The printer door in the back of a robot's curved plastic skirt needs a frame that carries its hinge and hides its 8 mm edge. 150 a year, painted white.

Datum: middle of the door, on a plane leaning 7.5 degrees with the skirt; u across, v up.
- Skirt: curved both ways; opening about 238 x 262 mm, whose raw cut the closed door covers by about 9 mm all round. M4 threads in it, square to its surface; their axes cross the frame's outer face, 8 mm further out, at (0, ±152), (±138, 0) and (±128, ±141).
- Door: 256 x 282 mm with 24 mm corners. Its outer face follows the skirt at a distance of 8 mm and should lie flush with the frame.
- Hinge: below the door, two 2.2 mm tapping screws at u ±26, v about −149.
- Guests and attendants brush past, so no sharp edges and no raised screw heads.

The frame has to lie on a double curve, so it is formed from ABS sheet over a tool of the skirt's shape and then routed. ABS forms easily and takes paint and small tapping screws. It is 8 mm thick, flush with the door.

The opening is 259 x 285 mm, which leaves the door 1.5 mm all round. The outside is 292 x 322 mm with 30 mm corners. That makes the frame 16.5 mm wide at the sides and 18.5 mm above and below, enough for a 9 mm screw head with about 3.5 mm of plastic beside it.

The eight 4.5 mm holes are countersunk square to the curved face, so that the heads lie flush. Two 1.7 mm pilot holes take the hinge. The outer front edge has a 3 mm radius, because people brush against it. The inner front edge has a 0.5 mm radius: left as routed it would be sharp, about 70 degrees along the sides, and attendants reach past it when the door is open.

The part in CadQuery (millimetres):

```python
"""Door surround."""

import math
import cadquery as cq

PLATE_TOP, WAIST_Z = 26, 890
HEM_GAP = 9
HEM_Z = PLATE_TOP + HEM_GAP
SKIRT_ROWS = [
    (HEM_Z, -236, 236, 280, 3.1, 3.1), (37, -241, 241, 285, 3.1, 3.1), (43, -245, 245, 289, 3.1, 3.1),
    (56, -247, 248, 291, 3.1, 3.1), (100, -244, 245, 286, 3.1, 3.1), (165, -237, 236, 276, 3.1, 3.1),
    (250, -227, 219, 259, 3.1, 3.0), (420, -206, 186, 222, 3.0, 2.8), (620, -178, 140, 176, 2.8, 2.6),
    (765, -150, 98, 140, 2.6, 2.5), (845, -130, 73, 117, 2.5, 2.4), (880, -118, 63, 108, 2.5, 2.4),
    (887, -113, 60, 105, 2.5, 2.4), (WAIST_Z, -107, 54, 99, 2.5, 2.4)]
DOOR_AT, DOOR_LEAN, DOOR_T, DOOR_GAP = (-203, 0, 443), 7.5, 8, 1.5
SURROUND, DOOR = (292, 322, 30), (256, 282, 24)  # width, height, corner
SURROUND_EDGE, SURROUND_LIP = 3, .5  # the radii of its outer and inner front edges
SURROUND_SCREWS = [(0, 152), (0, -152), (138, 0), (-138, 0), *((u, v) for u in (-128, 128) for v in (-141, 141))]
HINGE_SCREW, SURROUND_SINK = (26, 7.2), 9
PAINT_T = .15  # filler and paint under the door's hinge and lock


def blend(rows):
    """A smooth curve through rows of numbers that never overshoots them, and how far along it each row lies."""
    steps = [max(math.dist(a[:2], b[:2]), math.dist(a[2:4], b[2:4]), abs(b[5] - a[5])) for a, b in zip(rows, rows[1:])]
    rates = [[(v - u) / h for u, v in zip(a, b)] for a, b, h in zip(rows, rows[1:], steps)]
    slopes = [rates[0]]
    for a, b, g, h in zip(rates, rates[1:], steps, steps[1:]):
        slopes.append([3 * (g + h) / ((2 * h + g) / p + (h + 2 * g) / q) if p * q > 0 else 0 for p, q in zip(a, b)])
    slopes.append(rates[-1])
    marks = [0]
    for step in steps:
        marks.append(marks[-1] + step)

    def row_at(s):
        k = min(max(sum(mark <= s for mark in marks) - 1, 0), len(steps) - 1)
        t, h = (s - marks[k]) / steps[k], steps[k]
        return [(1 + 2 * t) * (1 - t) ** 2 * a + t * (1 - t) ** 2 * h * p + t * t * (3 - 2 * t) * b + t * t * (t - 1) * h * q
                for a, b, p, q in zip(rows[k], rows[k + 1], slopes[k], slopes[k + 1])]
    return row_at, marks


def oval(turn, fullness):
    """The point of a unit superellipse at that turn."""
    c, s = math.cos(turn), math.sin(turn)
    r = (abs(c) ** fullness + abs(s) ** fullness) ** (-1 / fullness)
    return r * c, r * s


def skin_point(row, turn):
    ax, az, bx, bz, y, half, full_a, full_b, mid = row
    u, v = oval(turn, full_b if math.cos(turn) > 0 else full_a)
    share = mid + u * (1 - mid if u > 0 else mid)
    return cq.Vector(ax + (bx - ax) * share, y + half * v, az + (bz - az) * share)


def lofted(rows, inset=0, pitch=45, seam=45, around=40):
    """A smooth solid through rows (ax, az, bx, bz, y, half width, fullness at a and at b, widest line), inset along its normals."""
    row_at, marks = blend(rows)
    stations = [marks[-1]]
    for a, b in zip(marks, marks[1:]):
        count = math.ceil((b - a) / pitch)
        stations[-1:-1] = [a + (b - a) * k / count for k in range(count)]
    sections = []
    for s in stations:
        row, before, after = row_at(s), row_at(s - 1), row_at(s + 1)
        centre, points = (skin_point(row, 0) + skin_point(row, math.pi)) * .5, []
        for k in range(around):
            turn = math.radians(seam + 360 * k / around)
            point = skin_point(row, turn)
            normal = (skin_point(after, turn) - skin_point(before, turn)).cross(skin_point(row, turn + .01) - skin_point(row, turn - .01)).normalized()
            points.append(point - normal * (math.copysign(1, normal.dot(point - centre)) * inset))
        if s in (0, marks[-1]):  # the two end faces are flat
            way = cq.Vector(row[3] - row[1], 0, row[0] - row[2]).normalized()
            level = sum(p.dot(way) for p in points) / around
            points = [p + way * (level - p.dot(way)) for p in points]
        ways = [((points[(k + 1) % around] - points[k - 1]) * 8 - points[(k + 2) % around] + points[k - 2]) * (1 / 12) for k in range(around)]
        quarter, knuckle = around // 4, math.radians(3 * (s == 0))  # slight knuckles in the first section keep the four quarters in step
        axis = ways[0].cross(ways[quarter]).normalized()
        edges = []
        for k in range(0, around, quarter):
            start = ways[k] * math.cos(knuckle) + axis.cross(ways[k]) * math.sin(knuckle)
            edges.append(cq.Edge.makeSpline([*points, points[0]][k:k + quarter + 1], tangents=[start, ways[(k + quarter) % around]],
                                            parameters=list(range(quarter + 1)), scale=False))
        sections.append(cq.Wire.assembleEdges(edges))
    return cq.Solid.makeLoft(sections)


LEAN = math.radians(DOOR_LEAN)
DOOR_PLANE = cq.Plane(DOOR_AT, xDir=(0, -1, 0), normal=(-math.cos(LEAN), 0, math.sin(LEAN)))


def skirt_skin(inset=0):
    """The skirt's skin, in the frame of the door's plane."""
    skin = lofted([(back, z, front, z, 0, *rest, .5) for z, back, front, *rest in SKIRT_ROWS], inset, pitch=70, seam=45)
    return skin.moved(cq.Location(DOOR_PLANE).inverse)


inner_skin, outer_skin = skirt_skin(), skirt_skin(-DOOR_T)


def door_spot(u, v):
    """The plane that touches the outer skin at a spot on the door's plane; its z points out."""
    ray = cq.Edge.makeLine(cq.Vector(u, v, 40), cq.Vector(u, v, -100))
    point = max((p.Center() for p in ray.intersect(outer_skin).Vertices()), key=lambda p: p.z)
    normal = outer_skin.facesIntersectedByLine((u, v, 40), (0, 0, -1))[0].normalAt(point)
    across = cq.Vector(1, 0, 0)
    return cq.Plane(point, xDir=across - normal * normal.dot(across), normal=normal)


def rounded(width, height, corner):
    return (
        cq.Workplane("XY", origin=(0, 0, -70))
        .rect(width, height)
        .extrude(90)
        .edges("|Z")
        .fillet(corner)
    )


# A sheet formed to the back of the skirt and trimmed to an outline, on the door's plane
surround = rounded(*SURROUND).intersect(cq.Workplane(obj=outer_skin)).cut(cq.Workplane(obj=inner_skin))
front = max((f for f in surround.faces().vals() if f.Area() > SURROUND[0] * SURROUND[1] / 2), key=lambda f: f.Center().z)
surround = surround.newObject(front.Edges()).fillet(SURROUND_EDGE)

surround = surround.cut(rounded(DOOR[0] + 2 * DOOR_GAP, DOOR[1] + 2 * DOOR_GAP, DOOR[2] + DOOR_GAP))
front = max((f for f in surround.faces().vals() if f.innerWires()), key=lambda f: f.Center().z)
surround = surround.newObject(front.innerWires()[0].Edges()).fillet(SURROUND_LIP)  # attendants reach past it

# Countersunk screws around the surround
r, d, depth = SURROUND_SINK / 2, 4.5, 11
sunk = (
    cq.Workplane("YZ")
    .polyline([(0, -depth), (d / 2, -depth), (d / 2, d / 2 - r), (r + .5, .5), (0, .5)])
    .close()
    .revolve(360, (0, 0, 0), (0, 1, 0))
)
for u, v in SURROUND_SCREWS:
    surround = surround.cut(cq.Workplane(obj=sunk.val().moved(cq.Location(door_spot(u, v)))))

# The hinge's two screws in the surround
d, depth = 1.7, 10
surround = surround.cut(
    cq.Workplane(door_spot(0, -(DOOR[1] + DOOR_GAP) / 2))
    .workplane(offset=PAINT_T - depth)
    .pushPoints([(-HINGE_SCREW[0], -HINGE_SCREW[1]), (HINGE_SCREW[0], -HINGE_SCREW[1])])
    .circle(d / 2)
    .extrude(depth + 2)
)

result = surround
```
